Both ends of a lid's gas spring turn on shoulder screws that are fixed to aluminium parts. Design the seat that stands between the aluminium face and the spring's eye.

- Screw: shoulder 6 in diameter and 12 long, then an M5 thread with a neck of 3.8.
- Eye: 6 thick, and it must turn freely.
- The spring's tube, 15 in diameter and centred on the eye, must pass the aluminium face with at least 2 to spare.
- Force: 100 N across the screw, many thousands of openings.
- The aluminium is as thin as 3 mm.
- Damp air, some rain. Need: 80 a year.

The weak place is the screw's 3.8 neck, so the shoulder must carry the side load. I sink it 5 mm into the boss, in a 6 mm bore. Below that a 2.5 floor with a 5.1 hole lets only the thread through.

The length is 7.5. The eye's middle then stands 10.5 from the face and the tube clears it by 3. Of the 12 mm shoulder, 7 stick out, which gives the 6 mm eye 1 mm of end play.

Where the shoulder leaves the boss it bends with at most 100 N × 4 mm, with the eye against the screw's head: only 19 MPa on a 6 mm pin. The 14 mm outside diameter spreads the tilting load over the thin aluminium.

Steel C45 keeps the bore from wearing oval. The boss is turned, parted off and zinc plated.

The part in FreeCAD (millimetres):

```python
"""Strut boss."""

import FreeCAD as App
import Part
from FreeCAD import Vector

LEAD_IN = 0.4
STRUT_BOSS_D = 14
STRUT_BOSS_L = 7.5
PIN_FLOOR = 2.5


def turned(points):
    """A body of revolution about z from its half section of (radius, z)."""
    corners = [Vector(x, 0, z) for x, z in points]
    section = Part.Face(Part.makePolygon(corners + corners[:1]))
    return section.revolve(Vector(0, 0, 0), Vector(0, 0, 1), 360)


SHOULDER_SCREW = {6: (5, 9.5, 10, 4.5), 8: (6, 11, 13, 5.5), 10: (8, 13, 16, 7)}  # ISO 7379: thread, its length, head, its height
d = STRUT_BOSS_D
length = STRUT_BOSS_L
pin = 6

r, seat, hole = d / 2, pin / 2, SHOULDER_SCREW[pin][0] / 2 + 0.05

result = turned([
    (hole, 0),
    (r - LEAD_IN, 0),
    (r, LEAD_IN),
    (r, length - LEAD_IN),
    (r - LEAD_IN, length),
    (seat + LEAD_IN, length),
    (seat, length - LEAD_IN),
    (seat, PIN_FLOOR),
    (hole, PIN_FLOOR),
])
Part.show(result)
```
